The left rail hangs under a sprayer drone's lower plate and carries two landing legs, the pump bracket and the edges of both body covers. Measure x aft from the rotor centre, depth from the plate's underside, and width outwards from the plane on which legs and bracket bear.

- Leg bolts, M5: x -190, -162, 160, 200; depth 21.
- Bracket bolts, M4: x -58, -22; depth 21.
- M4 screws through the plate (x, width): (-186.2, 7.1), (-179.2, 13.4), (-105, 8), (-60, 23), (-16.3, 19.5), (-11, 11.7), (90, 23), (185, 23).
- Cover screws, M3: x -155, -50, 125, 180; depth 8. The covers' inner faces stand 37.6 out there and lean in 3° towards the top.
- The covers start to turn inwards ahead of x -188 and behind x 200.

A touchdown pushes the rear leg up with 1,000 N at x 280, width 36. That leg bears on the rail from x 145 to 218. Expect spray and rain. 300 a year.

One constant section can serve all three neighbours, so I extrude it in 6061-T6, saw it and drill it in a jig. A 4 mm web, 36 mm deep, takes the legs. A 4 mm flange lies under the plate, and a lip along its outer edge backs the covers.

The push acts 100 mm behind the middle of the rear leg's bolts, so one carries up to 500 + 1,000 x 100 / 40 = 3,000 N: 150 MPa on the web. The push also acts 38 mm outside the web's middle and bends the web under the flange. Over the 73 mm on which the leg bears, that makes 6 x 1,000 x 38 / (73 x 4²) = 195 MPa, the highest stress here; 6061-T6 yields at 240 MPa. The lip is 4.5 mm thick at its foot and 4.1 mm at the screws, enough for M3 threads, so the cover screws need no nuts behind them. Its face leans 3° like the covers and stays just under 0.1 mm inside them.

The web is 431 mm long. Square ends would push the lip through the covers where they turn inwards, so the ends are mitred, 30° in front and 35° behind. The flange's eight holes are 4.5 mm, clearance for the M4 screws.

The part in build123d (millimetres):

```python
"""Left rail. x runs aft, -y outwards and z up from the plate's underside.

y = 0 is the web's inner face, 4 mm inside the plane from which the brief measures width.
"""

import math
from build123d import *

ROTOR_X, ROTOR_Y, ARM_Z = 510, 480, 387
FRONT_ANGLE, REAR_ANGLE = 48, 34  # of the arms to the centre line
SIDES = (-1, 1)
CLEAR = {3: 3.4, 4: 4.5, 5: 5.5}  # clearance holes
FRONT_END = 536
REAR_END = 686
CLAMP_H = 26
CLAMP_BOLT, CLAMP_INSET, CLAMP_PITCH = 22, 10, 56
CLAMP_SCREW = 12.5
PLATE_T = 3
DECK_Z = ARM_Z - CLAMP_H
BELLY_Z = DECK_Z - PLATE_T
SPACERS = [(-272, 68), (-228, 90), (-105, 140)]
RAIL_Y, RAIL_H, RAIL_WEB, RAIL_FLANGE, RAIL_LIP, RAIL_LIP_H = 128, 36, 4, 4, 4.5, 15
RAIL_FROM, RAIL_TO, RAIL_MITRES = -205, 226, (30, 35)
RAIL_BOLT_Y, RAIL_BOLTS = 155, (-60, 90, 185)
SHELL_WALL, SHELL_DRAFT = 1.7, 3
SKIRT_Y = 172
SKIRT_Z = 337
SKIRT_SCREW_Z, CANOPY_SCREWS, FAIRING_SCREWS = 350, (-155, -50), (125, 180)
SKID_FROM = -229
SKID_TO = 309
LEG_BOLT_Z = 337
FRONT_LEG = dict(way=-1, end=SKID_FROM, knee=(-201, -157), tab=[(-201, 350), (-150, 350), (-150, 329)], bolts=(-190, -162))
REAR_LEG = dict(way=1, end=SKID_TO, knee=(209, 235), tab=[(205, 321), (145, 321), (145, 350), (218, 350)], bolts=(160, 200))
BRACKET_BOLTS = (-58, -22)


def tan(degrees):
    return math.tan(math.radians(degrees))


def both(half):
    """A symmetric outline or pattern from its right half."""
    return [(x, -y) for x, y in half] + half[::-1]


def facing(point, way=(0, 0, 1)):
    return Plane(point, z_dir=way).location


def plan(points, radius=0, inset=0):
    with BuildSketch(mode=Mode.PRIVATE) as sketch:
        Polygon(*points, align=None)
        if inset:
            offset(amount=-inset, kind=Kind.INTERSECTION)
        if radius:
            fillet(sketch.vertices(), radius)
    face = sketch.face()
    return face if face.normal_at().Z > 0 else -face


def skirt_y(z, inset=0):
    """The drafted side that canopy, fairing and rails share."""
    return SKIRT_Y - (z - SKIRT_Z) * tan(SHELL_DRAFT) - inset / math.cos(math.radians(SHELL_DRAFT))


def skirt_screw(x, side):
    return facing((x, side * skirt_y(SKIRT_SCREW_Z), SKIRT_SCREW_Z), (0, side, tan(SHELL_DRAFT)))


ARMS = [Location((x * ROTOR_X, y * ROTOR_Y, ARM_Z), (0, 0, y * (REAR_ANGLE if x > 0 else 180 - FRONT_ANGLE))) for x, y in ((-1, -1), (-1, 1), (1, 1), (1, -1))]
ARM_END = (FRONT_END, FRONT_END, REAR_END, REAR_END)


def on_arm(k, x, y=0, z=0):
    return (ARMS[k] * Pos(x, y, z)).position


def clamp_stations(k):
    return ARM_END[k] - CLAMP_INSET - CLAMP_PITCH, ARM_END[k] - CLAMP_INSET


CLAMP_BOLTS = [tuple(on_arm(k, -s, y))[:2] for k in range(4) for s, ys in zip(clamp_stations(k), ((-1, 1), (-1, 0, 1))) for y in (CLAMP_BOLT * n for n in ys)]
CLAMP_SCREWS = [tuple(on_arm(k, -s, side * CLAMP_SCREW))[:2] for k in range(4) for s in clamp_stations(k) for side in SIDES]
RAIL_SCREWS = both([(x, RAIL_BOLT_Y) for x in RAIL_BOLTS])


def rail_section(side):
    """Web for the legs, flange for the plate, lip for the covers; y from the web's inner face, z from the plate."""
    top, foot = (skirt_y(BELLY_Z + z, SHELL_WALL + 0.08) - RAIL_Y for z in (-4, -RAIL_LIP_H))
    corners = [(0, 0), (top - 2, 0), (top, -4), (foot, -RAIL_LIP_H), (foot - RAIL_LIP, -RAIL_LIP_H), (foot - RAIL_LIP, -RAIL_FLANGE), (RAIL_WEB, -RAIL_FLANGE), (RAIL_WEB, -RAIL_H), (0, -RAIL_H)]
    return [(side * y, z) for y, z in corners]


def rail_holes(side):
    """Each hole's mouth, diameter and depth."""
    home = Pos(0, -side * RAIL_Y, -BELLY_Z)
    through = [(x, y) for x, y in CLAMP_BOLTS + CLAMP_SCREWS + RAIL_SCREWS + both(SPACERS) if y * side > RAIL_Y]
    web = [(x, CLEAR[5]) for x in FRONT_LEG["bolts"] + REAR_LEG["bolts"]] + [(x, CLEAR[4]) for x in BRACKET_BOLTS if side < 0]
    return ([(home * Pos(x, y, BELLY_Z), CLEAR[4], RAIL_FLANGE + 1) for x, y in through]
            + [(home * facing((x, side * RAIL_Y, LEG_BOLT_Z), (0, -side, 0)), d, RAIL_WEB + 1) for x, d in web]
            + [(home * skirt_screw(x, side) * Pos(0, 0, -SHELL_WALL), 3, RAIL_LIP + 1) for x in CANOPY_SCREWS + FAIRING_SCREWS])


side = -1

with BuildPart() as rail:
    extrude(Plane.YZ.offset(RAIL_FROM) * plan(rail_section(side)), RAIL_TO - RAIL_FROM)
    for x, way, mitre in zip((RAIL_FROM, RAIL_TO), SIDES, RAIL_MITRES):
        split(bisect_by=Plane((x, 0, 0), z_dir=(way, side * tan(mitre), 0)), keep=Keep.BOTTOM)
    for mouth, d, depth in rail_holes(side):
        with Locations(mouth):
            Cylinder(d / 2, 2 * depth, mode=Mode.SUBTRACT)

result = rail.part
```
